A benchtop furnace is carried cold by two grips, one on each sloping side of its steel base. Design the grip.

- Seat: a flat shoulder of 1.2 mm sheet, inclined 61° to the horizontal. It has two M6 threads 86 mm apart on a level line, reached from outside. Midway between them is the datum.
- The flat runs 16 mm down the slope from that line and 38 mm up.
- Pull: 100 N straight up on each grip.
- Fingers: an opening at least 65 mm long and 25 mm high.
- Width limit of the furnace: nothing further out than 58 mm horizontally from the datum.
- Used indoors, by bare hands.
- Two per furnace, so 6,000 a year.

At 6,000 a year a moulded bridge pays for its tool, and glass-filled nylon gives it stiffness. The bridge is open underneath, where the shoulder closes it, so the mould parts along one line without slides. The side walls have 1° of draft.

The opening is 68 mm long and 29 mm high. The bar above it is 8 mm deep and hollow from below, with walls of about 3 mm, so it cools evenly. As a freely supported beam with the whole pull at its middle, it sees 100 × 68 / 4 = 1,700 N·mm. Over a section modulus of 74 mm³ that is 23 MPa, low for this material.

An upward pull presses the fingers against the bar's long lower edges, and square ones would cut into bare hands. These edges have a 1 mm radius, outside and along the hollow, with the parting line 1 mm up the bar's sides. The radii stop 2.5 mm from each leg: a 16 mm finger against the leg stands about 2 mm off the bar there.

The pull also tips the 18 mm wide foot about its edge. The screws hold (87 N × 33 mm + 49 N × 9 mm) / 9 mm, or about 370 N between them.

Each leg is cored by an 11 mm square well, where the 10 mm head of an M6 socket screw bears on a 3 mm floor.

The part in CadQuery (millimetres):

```python
"""Handle."""

import math

import cadquery as cq

CLEAR = {3: 3.4, 4: 4.5, 6: 6.6}
HANDLE_L = 104
HANDLE_W = 18
HANDLE_H = 37
HANDLE_PITCH = 86
HANDLE_TOP, HANDLE_KNEE, HANDLE_BAR, HANDLE_WALL, HANDLE_DRAFT = 74, 20, 8, 3, 1
HANDLE_ROUND = 1  # on the bar's long lower edges, for bare fingers


def pair(pitch, at=(0, 0)):
    return [(at[0] - pitch / 2, at[1]), (at[0] + pitch / 2, at[1])]


def rounded(length, width, radius):
    return cq.Sketch().rect(length, width).vertices().fillet(radius)


def handle_window():
    """The room for the fingers, and the hollow under the bar."""
    span, high = 2 * HANDLE_PITCH - HANDLE_L, HANDLE_H - HANDLE_BAR
    top = span - 2 * high * math.tan(math.radians(HANDLE_DRAFT))
    window = (
        cq.Workplane("XZ")
        .polyline([(-span / 2, 0), (span / 2, 0), (top / 2, high), (-top / 2, high)])
        .close()
        .extrude(3 * HANDLE_W, both=True)
        .edges("|Y and >Z")
        .fillet(2)
    )
    hollow = (
        cq.Workplane("XY", origin=(0, 0, high - 2))
        .placeSketch(rounded(span - 1.5, HANDLE_W - 2 * HANDLE_WALL - 1, 2))
        .extrude(HANDLE_BAR - HANDLE_WALL + 2, taper=HANDLE_DRAFT)
    )
    return window.union(hollow)


def handle_well():
    """The drafted well over a screw, open at the top."""
    well = HANDLE_W - 2 * HANDLE_WALL - 1
    flare = HANDLE_H * math.tan(math.radians(HANDLE_DRAFT))
    return (
        cq.Workplane("XY", origin=(0, 0, HANDLE_WALL))
        .placeSketch(
            rounded(well, well, 4),
            rounded(well + 2 * flare, well + 2 * flare, 4 + flare).moved(
                cq.Location(cq.Vector(0, 0, HANDLE_H))
            ),
        )
        .loft(ruled=True)
    )


shoulders = (
    cq.Workplane("XZ")
    .polyline([(HANDLE_L / 2, HANDLE_KNEE), (HANDLE_L / 2, HANDLE_H), (HANDLE_TOP / 2, HANDLE_H)])
    .close()
    .extrude(HANDLE_W, both=True)
    .mirror("YZ", union=True)
)

handle = (
    cq.Workplane("XY")
    .placeSketch(rounded(HANDLE_L, HANDLE_W, 3))
    .extrude(HANDLE_H, taper=HANDLE_DRAFT)
    .cut(shoulders)
    .edges("|X and >Z")
    .chamfer(1.5)
    .cut(handle_window())
)
# The bar is rounded between the corners by the legs
middle = cq.Workplane("XY").box(2 * HANDLE_PITCH - HANDLE_L - 6, 2 * HANDLE_W, 3 * HANDLE_H)
bar = handle.intersect(middle).edges("|X and <Z").fillet(HANDLE_ROUND)
handle = handle.cut(middle).union(bar)
for x, _ in pair(HANDLE_PITCH):
    handle = handle.cut(handle_well().translate((x, 0, 0)))

result = (
    handle.faces("<Z")
    .workplane(origin=(0, 0, 0))
    .pushPoints(pair(HANDLE_PITCH))
    .hole(CLEAR[6])
)
```
